- Upper half of the cover over a drone's tail electronics; it comes off for service.
- Datum: the rear crossbeam's middle, in its hinge plane; x across, y rearward, z up, leaning 11.3° toward the tail.
- Meets the lower half at z 0, where pilot holes for 3.9 tapping screws stand at x ±104, y 108.
- Sits on the crossbeam's top, z 27, with M4 threads at x ±86, y 26. The beam reaches back to y 44 in the middle, and flares to y 54 where the cover's sides cross it.
- Covers a plate 226 wide with modules out to y 70, and their leads.
- A battery's plug and its sprung bail, 100 wide, rise through the front of the roof and must stay within reach.
- Antenna feet stand from x ±122 outward.
- Air at 20 m/s, sun and rain; the modules are sealed by themselves.
- 3,000 a year.

Sun and rain call for ASA, and 3,000 a year for an injection mould. The load is light: air at 20 m/s presses with 0.5 x 1.2 x 20² = 240 Pa, so a 2.2 wall with 9 mm rounded edges is stiff enough.

The shell is split from the lower half at one flat seam and draws straight up. Its front is cut away to clear the crossbeam.

Four screw wells reach down from the roof, two to the beam and two to the seam, each with a 2.5 floor. They are 8.4 wide inside at the floor and widen upward, so a driver comes straight in from above and the lid lifts off without reaching underneath. A notch 104 wide in the front of the roof leaves 2 a side round the battery's bail, so the battery can be changed with the cover on.

The model, in CadQuery:

```python
"""Tail top."""

import math
import cadquery as cq

PIVOT_X = 246
REAR_AT = (0, 255, 725)
REAR_LEAN = 11.3
REAR_KINK = -4.4   # droop of the ends
BEAM_KINK = 122
BEAM_DRAFT = 0.6
FLANGE_OUT = 37.6
MIDDLE_OUT = 36.8
MIDDLE_DEEP = 44
SHELL_SCREW = (86, 26)
SHELL_WALL = 2.2
SHELL_R = 9
TAIL_FACETS = {
    "roof": [(0, 271, 768), (50, 271, 768), (0, 373, 803)],
    "crest": [(0, 373, 803), (50, 373, 803), (0, 406, 794)],
    "brow": [(0, 404, 796), (50, 404, 796), (0, 417, 745)],
    "back": [(0, 417, 745), (50, 417, 745), (0, 417, 694)],
    "under back": [(0, 417, 693), (50, 417, 693), (0, 405, 645)],
    "floor": [(0, 410, 647), (50, 410, 647), (0, 325, 628)],
    "keel": [(0, 325, 628), (50, 325, 628), (0, 250, 624)],
    "upper side": [(122, 255, 725), (122, 405, 695), (113, 375, 800)],
    "lower side": [(122, 255, 725), (122, 405, 695), (112, 300, 626)],
    "upper corner": [(122, 370, 702), (85, 417, 692.6), (113, 378, 800)],
    "lower corner": [(122, 370, 702), (85, 417, 692.6), (112, 352, 635)],
    "front": [(0, 220, 600), (50, 220, 600), (0, 260, 800)]}
TAIL_SCREWS = [(104, 108)]
SIDES = (1, -1)
WELL_TOP = 125
WELL_DRAFT = 0.8

TAIL = cq.Location(REAR_AT, (1, 0, 0), -REAR_LEAN).inverse


def tan(a):
    return math.tan(math.radians(a))


def middle(facets):
    points = [p for three in facets.values() for p in three]
    return cq.Vector(0, sum(p[1] for p in points) / len(points), sum(p[2] for p in points) / len(points))


def faceted_core(facets, r):
    """The body inside these facets and their mirror images, set in by r."""
    inside = middle(facets)
    core = cq.Workplane("XY", origin=inside.toTuple()).box(900, 900, 900)
    for three in facets.values():
        a, b, c = [cq.Vector(*p) for p in three]
        n = (b - a).cross(c - a).normalized()
        if n.dot(a - inside) < 0:
            n = n * -1
        at = a - n * r
        for s in SIDES if abs(n.x) > 1e-6 else (1,):
            plane = cq.Plane(origin=(s * at.x, at.y, at.z), normal=(s * n.x, n.y, n.z))
            core = core.cut(cq.Workplane(plane).rect(3000, 3000).extrude(1500))
    return core.solids().val()


TAIL_CORE = faceted_core(TAIL_FACETS, SHELL_R)


def tail_skin(wall=0.0):
    """The tail's body, its edges rounded; with wall, the room in it."""
    body = TAIL_CORE.shell([], SHELL_R - wall).fuse(TAIL_CORE)
    return cq.Workplane(obj=body.moved(TAIL))


def across(points, x):
    """An outline in y and z, drawn out along x to both sides."""
    return cq.Workplane("YZ").polyline(points).close().extrude(x, both=True)


def well_cone(x, y, z, d):
    """A round bar from z out past the skin, which widens by its draft."""
    h = WELL_TOP - z
    return cq.Workplane(obj=cq.Solid.makeCone(d / 2, d / 2 + h * tan(WELL_DRAFT), h, cq.Vector(x, y, z)))


def both(points):
    return [(s * x, y) for x, y in points for s in SIDES]


# The height of the crossbeam's straight middle
mid_z = (PIVOT_X - BEAM_KINK) * tan(REAR_KINK)

# Where a well's floor bears on the middle's upper flange
shell_seat = mid_z + MIDDLE_OUT - (SHELL_SCREW[1] - 6.2) * tan(BEAM_DRAFT)

wells = [(x, y, shell_seat) for x, y in both([SHELL_SCREW])] + [(x, y, 0) for x, y in both(TAIL_SCREWS)]

# Room for the crossbeam
tail_notch = across([
    (-80, mid_z - FLANGE_OUT - 1),
    (MIDDLE_DEEP + 13, mid_z - FLANGE_OUT - 1),
    (MIDDLE_DEEP + 16, 0),
    (MIDDLE_DEEP + 13, mid_z + FLANGE_OUT + 1),
    (-80, mid_z + FLANGE_OUT + 1)], 200)

tail_half = across([(3, 0), (300, 0), (300, 200), (15, 200)], 300)

top = tail_skin().cut(tail_skin(SHELL_WALL)).cut(tail_notch)

# Screw wells: the outsides end within the skin
well_room = tail_skin(SHELL_WALL / 2)
for x, y, seat in wells:
    top = top.union(well_cone(x, y, seat, 12.4).intersect(well_room))

top = top.intersect(tail_half)

for x, y, seat in wells:
    top = top.cut(well_cone(x, y, seat + 2.5, 8.4))
    top = top.cut(cq.Workplane("XY", origin=(x, y, seat - 2)).circle(4.5 / 2).extrude(5))

opening = cq.Workplane("XY", origin=(0, 269.5, 775)).box(104, 79, 70)
top = top.cut(cq.Workplane(obj=opening.val().moved(TAIL)))

result = top
```
